A 4.2 kg battery pack, 176 × 140 × 104 mm, sits in a cradle in a moving robot. It needs holding down from above, and the same part has to carry a circuit board.

Datum: centre of the pack's top. The cradle offers four M5 nuts at (±45, ±83), with their faces 6.7 mm above the pack. A foam pad 40 × 120 mm, long way across, fills that gap and pushes up with about 140 N. The pack's handles begin at x = ±62 and its sockets lie beyond; both must stay free. The board is 100 × 80 mm with M3 fixings at (±45, ±35), and needs 10 mm of air beneath. For battery changes the part lifts out through an opening 126 mm long and 188 mm wide. Dry interior, 3,000 a year.

Nothing here needs a bend: nuts, pad and board all suit one flat plane. So it is a laser-cut rectangle of 1.52 mm galvanised sheet, which needs no further finish indoors.

The length is 120 mm, which stops 2 mm short of each handle and leaves the sockets open. The width is 185 mm, enough to cover the screws and still pass the opening. Corners are rounded to 6 mm for the hands that lift it out.

The pad's 140 N over a 166 mm span gives 3.7 N m at the middle. Across 120 mm of sheet that is about 80 MPa, and the plate bows by roughly 1.5 mm, which the foam follows. Four 5.5 mm holes take the M5 screws. Four 4.2 mm holes are drilled for pressed-in standoffs, which lift the board by 10 mm without loose spacers.

CAD program (FreeCAD, mm):

```python
"""Battery clamp. z = 0 is its underside, 6.7 mm above the pack's top."""

import FreeCAD as App
import Part
from FreeCAD import Vector

CORNERS = ((-1, -1), (-1, 1), (1, -1), (1, 1))
THIN_T = 1.52
BATTERY = (176, 140, 104)
CRADLE_Y = BATTERY[1] / 2 + 1 + THIN_T
CRADLE_L = 120
FLANGE = 20
CLAMP_SCREWS = [(45 * i, 83 * j) for i, j in CORNERS]
STANDOFF_D = 4.2
MOTION_PCB = (100, 80)
CLEAR = {3: 3.4, 4: 4.5, 5: 5.5, 6: 6.6, 8: 8.4}


def bores(points, d, start=-5, end=300):
    """Upright holes at (x, y)."""
    return [Part.makeCylinder(d / 2, end - start, Vector(x, y, start)) for x, y in points]


def board_holes(size):
    return [(i * (size[0] / 2 - 5), j * (size[1] / 2 - 5)) for i, j in CORNERS]


clamp = Part.makeBox(CRADLE_L, 2 * (CRADLE_Y + FLANGE), THIN_T, Vector(-CRADLE_L / 2, -(CRADLE_Y + FLANGE), 0))
clamp = clamp.makeFillet(6, [e for e in clamp.Edges if abs(e.CenterOfMass.z - THIN_T / 2) < 0.01])
clamp = clamp.cut(bores(CLAMP_SCREWS, CLEAR[5]) + bores(board_holes(MOTION_PCB), STANDOFF_D))

result = clamp
Part.show(result)
```
